Operators set the height of a photocell by hand, without tools, to suit the cartons on a conveyor. The piece to design holds the cell on a round upright of 16 mm. The cell has an M12 x 1 barrel 62 mm long; its beam is level and passes the upright's axis at 63 mm to the side. The beam must go from 10 to 80 mm above the belt. A flat plate 6 mm below belt level lies under the whole piece and may serve as the lower stop. A tug of 10 N on the cell's cable must not turn the piece on the upright. Twenty a year, indoors and dry.

At its lowest setting the beam is 10 + 6 = 16 mm above the plate. A block 32 mm high with the cell at mid-height lands on the plate just there, so the lower stop costs nothing.

I mill it from 6061, 30 x 97 x 32 mm. The upright's bore is reamed to 16 mm with 7 mm of metal on each side and a small lead-in at both ends. The cell's M12 x 1 thread runs across the block, 63 mm away, through the full 30 mm.

An M6 thread from the end face meets the upright and takes a hand knob. It has 12 mm of metal, two diameters. The cell's rear end is about 72 mm from the upright's axis, so the worst tug makes 10 × 72 = 720 N·mm; with friction of 0.15 on both sides of the upright the knob must press with 720/(2 × 0.15 × 8) = 300 N, which fingers manage.

CAD program (CadQuery, mm):

```python
"""Sensor clamp."""

import cadquery as cq

LEAD_IN = 0.5


class Span:
    """The room that a piece takes in the machine. The piece's origin is its middle."""

    def __init__(self, xs, ys, zs):
        (self.x0, self.x1), (self.y0, self.y1), (self.z0, self.z1) = sorted(xs), sorted(ys), sorted(zs)
        self.x, self.y, self.z = sum(xs) / 2, sum(ys) / 2, sum(zs) / 2
        self.size = self.dx, self.dy, self.dz = self.x1 - self.x0, self.y1 - self.y0, self.z1 - self.z0


def about(middle, size):
    return middle - size / 2, middle + size / 2


BELT_TOP = 815
SIDE_PLATE = Span((46, 54), (-257, 735), (750, 810.5))
STEP_DOWN = 0.5  # at each hand-over, so that no carton catches
CHEEK_LOW = 797
GUIDE = Span((62, 77), (-133, 130), (850, 1005))
STROKE = 100
CARTON_SIZE, ROW_COUNT, PARTING_Y = (70, 50, 95), 7, GUIDE.y1 + 6  # a full row ends at the parting line, between the guides and the fence
CARTON = Span(about(0, CARTON_SIZE[0]), (PARTING_Y - CARTON_SIZE[1], PARTING_Y), (BELT_TOP, BELT_TOP + CARTON_SIZE[2]))  # the first that waits
ROW = Span((CARTON.x0, CARTON.x1), (PARTING_Y, PARTING_Y + ROW_COUNT * CARTON.dy), (CARTON.z0, CARTON.z1))
SLIDE_PLATE = Span((-362, -55), (150, 572), (CHEEK_LOW, 809))
PUSHER_FACE = Span((-49, -41), (PARTING_Y + 8, ROW.y1 - 13), (BELT_TOP + 2, 880))
CARTON_TRAVEL = STROKE - (CARTON.x0 - PUSHER_FACE.x1)
ROWS_X = [CARTON_TRAVEL + CARTON.dx * k for k in range(5)]  # each row shoves those before it on: four lie on the dead plate, the fifth on the outfeed
OUT_X = ROWS_X[-1]
DEAD_PLATE = Span((34, OUT_X - 37), (118, 725), (SIDE_PLATE.z1, BELT_TOP - STEP_DOWN))
END_STOP = Span((-34, DEAD_PLATE.x1 - 2), (ROW.y1, ROW.y1 + 12), (DEAD_PLATE.z1, 877))
END_STOP_RANGE = 5
SENSOR_D = 12
HEAD_PLATE = Span((-355, 535), (515, 945), (1370, 1380))
SENSOR_POST = Span(about(-330, 16), about(540, 16), (SLIDE_PLATE.z1, HEAD_PLATE.z0))
ROW_EYE = cq.Vector(-303, (PUSHER_FACE.y1 + END_STOP.y0 - END_STOP_RANGE) / 2, BELT_TOP + 40)
CLAMP = Span(about(SENSOR_POST.x, 30), (ROW_EYE.y - 14, 560), about(ROW_EYE.z, 32))


c = CLAMP
clamp = (
    cq.Workplane("XY")
    .box(*c.size)
    # A through bore with a lead-in at each end.
    .faces(">Z")
    .workplane(origin=(0, SENSOR_POST.y - c.y, 0))
    .hole(SENSOR_POST.dx)
    .faces("<Z or >Z")
    .edges("%CIRCLE")
    .chamfer(LEAD_IN)
    .faces(">X")
    .workplane(origin=(0, ROW_EYE.y - c.y, 0))
    .hole(SENSOR_D)
    .faces(">Y")
    .workplane(origin=(0, 0, 0))
    .hole(6, c.y1 - SENSOR_POST.y)
)

result = clamp
```
